- Two coaxial cables from a water-bath rig end here, in panel sockets that face the rear of the bench.
- It stands on a steel base plate with two M4 threads, 44 apart. Datum: the point midway between them, on the plate. The plate's rear edge is 78 behind.
- Sockets: BNC, 1/2-28 thread with one flat 5.5 from the axis, 9 mm of thread, and a nut 16 across flats. Their tails reach 20 forward of the panel. They must not turn when a plug is twisted.
- Both cable screens must be joined to the base plate.
- Load: 30 N pull on a plug.
- Dry, behind a post, one a year.

Two sockets need an upright panel, a foot and a path to earth. One bent sheet gives all three: 2 mm 5052-H32, laser-cut and bent once with a 2 mm inner radius, which this alloy takes without cracking. It is left bare, because a coating would insulate the sockets from the base plate.

The panel is 70 wide and 45 high, and stands 18 mm behind the screws. That leaves 60 mm of base plate behind it for plugs and cable bends.

The socket holes are 13 mm with a flat 5.7 from the centre, which stops the body when a plug is twisted. They are 32 apart, leaving 16 mm between the nuts' flats for fingers. Their centres are 29 mm up, so a pull of 30 N gives 870 N·mm at the bend. Over 70 × 2²/6 = 47 mm³ that is 19 MPa, far below yield.

The foot is 28 deep, with two 4.5 mm holes.

CAD program (CadQuery, mm):

```python
"""Socket bracket. Y points to the rear; the origin is on the base plate at the panel's rear face, 18 behind the datum midway between the threads."""

import cadquery as cq

CLEARANCE = {2.5: 2.9, 3: 3.4, 4: 4.5, 5: 5.5, 6: 6.6, 8: 9.0}
BRACKET_W = 70
BRACKET_H = 45
BRACKET_FOOT = 28
BRACKET_T = 2
BRACKET_R = 2
BRACKET_SCREWS, BRACKET_SCREW_Y, SOCKET_PITCH, SOCKET_Z, SOCKET_HOLE, SOCKET_FLAT = 44, 18, 32, 29, 13, 5.7  # D-hole of a BNC bulkhead jack, 1/2-28


def pair(a):
    return (-a / 2, a / 2)


BRACKET_FEET = [(x, -BRACKET_SCREW_Y) for x in pair(BRACKET_SCREWS)]

bend = BRACKET_R + BRACKET_T
side = (
    cq.Workplane("YZ")
    .moveTo(-BRACKET_FOOT, 0)
    .lineTo(-bend, 0)
    .tangentArcPoint((0, bend), relative=False)
    .lineTo(0, BRACKET_H)
    .lineTo(-BRACKET_T, BRACKET_H)
    .lineTo(-BRACKET_T, bend)
    .tangentArcPoint((-bend, BRACKET_T), relative=False)
    .lineTo(-BRACKET_FOOT, BRACKET_T)
    .close()
)
screw_holes = cq.Workplane("XY").pushPoints(BRACKET_FEET).circle(CLEARANCE[4] / 2).extrude(BRACKET_T)
socket_holes = (
    cq.Workplane("XZ")
    .pushPoints([(x, SOCKET_Z) for x in pair(SOCKET_PITCH)])
    .circle(SOCKET_HOLE / 2)
    .extrude(BRACKET_T)
    .intersect(cq.Workplane("XZ").rect(BRACKET_W, 2 * (SOCKET_Z + SOCKET_FLAT)).extrude(BRACKET_T))
)

result = side.extrude(BRACKET_W / 2, both=True).cut(screw_holes).cut(socket_holes)
```
